Top of a small coolant tank that hangs inside a chiller's case; the user fills it through this piece.

- Tank: polypropylene, mouth 70 × 48 mm outside with 9 mm corners, wall 2.5 mm. The joint must be permanent and tight. Datum: centre of the mouth, z = 0 on its rim.
- Case top: underside at z = 11, 1.5 mm sheet, with a 43 mm hole on the axis and countersunk holes for 3 × 8 mm screws at (±23, ±20). The full tank hangs from these; with jerks, 15 N.
- A foam ring, 36 mm bore and 52 mm outside, is squeezed between this piece and the case top.
- Cap: 36 × 3 mm thread, four turns; its liner seals on a flat rim at z = 44.4.
- Water or 20% glycol, 5 to 45 °C, about 0.2 bar.
- Quantity: 1,500 a year.

A tight, permanent joint to a polypropylene tank means welding, and that asks for the same plastic. Neck, plate and screw bosses in one piece make it an injection moulding.

The plate is 2.5 mm thick and flat below, so a hot plate can melt it and the tank's rim together. It reaches 1 mm past the rim all round, which covers small errors in placing.

The neck rises to 44.4 mm. Its last 12 mm is a straight 36 mm cylinder for the thread's four turns. The bore narrows from 31.4 mm below to 30 mm at the rim, so the core draws out downwards, and the wall stays near 3 mm.

Four bosses reach z = 11 and bear against the case top. Their holes are 8.5 mm deep; a screw enters 6.5 mm, so it stops 2 mm short of the floor and can't pierce the tank. They stand about 1 mm clear of the foam ring.

CAD program (CadQuery, mm):

```python
"""Tank lid."""

import cadquery as cq

BOTH = (-1, 1)
T = 1.5
TOP = 343
CEILING = TOP - T
DRAFT = 1
CAP_Z = 346
CAP_H = 33
TANK_BOSSES = [(23 * i, 20 * j) for i in BOTH for j in BOTH]
NECK_D = 36
NECK_THREAD = 12
LINER_T = 2
SQUEEZE = 0.4
TANK_L = 70
TANK_W = 48
TANK_R = 9
WALL = 2.5
TANK_TOP = 330.5
NECK_TOP = CAP_Z + CAP_H - WALL - LINER_T + SQUEEZE


def turned(*outline):
    """A round body from its half section (r, z)."""
    return cq.Workplane("XZ").polyline(outline).close().revolve(360, (0, 0), (0, 1))


top, r, boss = NECK_TOP - TANK_TOP, NECK_D / 2, CEILING - TANK_TOP
plate = cq.Sketch().rect(TANK_L + 2, TANK_W + 2).vertices().fillet(TANK_R + 1)
lid = (
    cq.Workplane("XY")
    .placeSketch(plate)
    .extrude(WALL, taper=DRAFT)
    .union(turned((0, WALL), (r + 0.4, WALL), (r, top - NECK_THREAD), (r, top), (0, top)))
    .cut(turned((0, 0), (r - WALL + 0.2, 0), (r - WALL - 0.5, top), (0, top)))
)
tank_boss = turned((1.1, WALL), (3.4, WALL), (3.2, boss), (1.2, boss))
for x, y in TANK_BOSSES:
    lid = lid.union(tank_boss.translate((x, y, 0)))

result = lid
```
